An upright spindle turns a melon at 187 rpm above a wet deck. This part carries the spindle's bearings. Heights count from the top of the 12 mm base plate it stands on.

- Base plate: 80 mm bore, free for the upper 9 mm; four 9 mm holes on a 100 mm circle at 45°. Two M8 cap screws on the same circle, at 0° and 180°, hold the gearbox below and must stay in place.
- Shaft: 30 mm, with 30 × 62 × 16 bearings at 2 to 18 mm and 76 to 92 mm, on either side of a collar.
- Two 30 × 47 × 7 lip seals above the bearings.
- A cap turns with the shaft: underside at 113 mm, skirt 82 mm inside, down to 104 mm.
- A rubber deck seal with a 77.4 mm hole is stretched on round the outside.
- Loads: 830 N down; 300 N sideways at 177 mm.
- The unit lifts out through a 125 mm opening.
- 50 a year.

With 300 N at 177 mm and bearing centres at 10 and 84 mm, the upper bearing carries 300 × 167 / 74 = 677 N. That is light work for the bearings, so alignment matters more than strength. Both sit in one straight bore, and pilot, bearing bore and seal bore are turned in one chucking.

304 bar suits the wash. The 120 mm flange passes the 125 mm opening, and a pilot 5 mm deep centres it in the plate. The boss is 78 mm across, which stretches the deck seal, clears the cap's skirt by 2 mm a side and leaves 8 mm of wall round the bearings. It ends at 110 mm, under the cap.

The shaft's collar passes the downward load to the lower bearing, and a circlip groove below that bearing takes it. The upper bearing has 0.3 mm of room above it, so the two don't fight. Two 14 mm holes clear the gearbox screws' heads, which lets the unit lift out while the gearbox stays.

The part in CadQuery (millimetres):

```python
"""Spindle housing."""

import cadquery as cq

PLATE = 12
TIGHT = 0.01  # k6 under a bearing's inner ring, K7 round its outer one
LEAD_IN = 0.5
CLEAR = {4: 4.5, 5: 5.5, 6: 6.6, 8: 9, 10: 11}  # ISO 273 medium
SPINDLE_BORE = 62
SPINDLE_BEARING_W = 16
SPINDLE_BEARING_Z = (2, 76)
SEAL_D = 47
BOSS_D, BOSS_H = 78, 110
FLANGE_D, FLANGE_PILOT, FLANGE_PCD = 120, 80, 100  # IEC 60072 FT100
GEARBOX_SCREWS, HEAD_ROOM = [(s * FLANGE_PCD / 2, 0) for s in (-1, 1)], 14  # these keep the gearmotor when the cartridge is out


def cylinder(d, bottom, top):
    """A cylinder about z between two heights."""
    return cq.Workplane("XY", origin=(0, 0, bottom)).circle(d / 2).extrude(top - bottom)


pilot, bore, top_seat = FLANGE_PILOT - 0.03, SPINDLE_BORE - 2 * TIGHT, SPINDLE_BEARING_Z[1] + SPINDLE_BEARING_W + 0.3

housing = (
    cylinder(FLANGE_D, 0, PLATE)
    .edges("<Z").chamfer(LEAD_IN)
    .edges(">Z").chamfer(1)
    .union(cylinder(pilot, -5, 0).edges("<Z").chamfer(LEAD_IN))
    .union(cylinder(BOSS_D, 0, BOSS_H).edges(">Z").chamfer(2))
    .cut(cylinder(bore, -5, top_seat))
    .cut(cylinder(56, top_seat, top_seat + 2))
    .cut(cylinder(SEAL_D, top_seat + 2, BOSS_H))
)
housing = housing.faces("<Z").edges(cq.selectors.RadiusNthSelector(0)).chamfer(1)
housing = housing.faces(">Z").edges(cq.selectors.RadiusNthSelector(0)).chamfer(1)

housing = housing.cut(cylinder(65, SPINDLE_BEARING_Z[0] - 2.15, SPINDLE_BEARING_Z[0]))  # DIN 472 groove
housing = housing.cut(
    cq.Workplane("XY").polarArray(FLANGE_PCD / 2, 45, 360, 4).circle(CLEAR[8] / 2).extrude(PLATE)
)
housing = housing.cut(
    cq.Workplane("XY").pushPoints(GEARBOX_SCREWS).circle(HEAD_ROOM / 2).extrude(PLATE)
)

result = housing
```
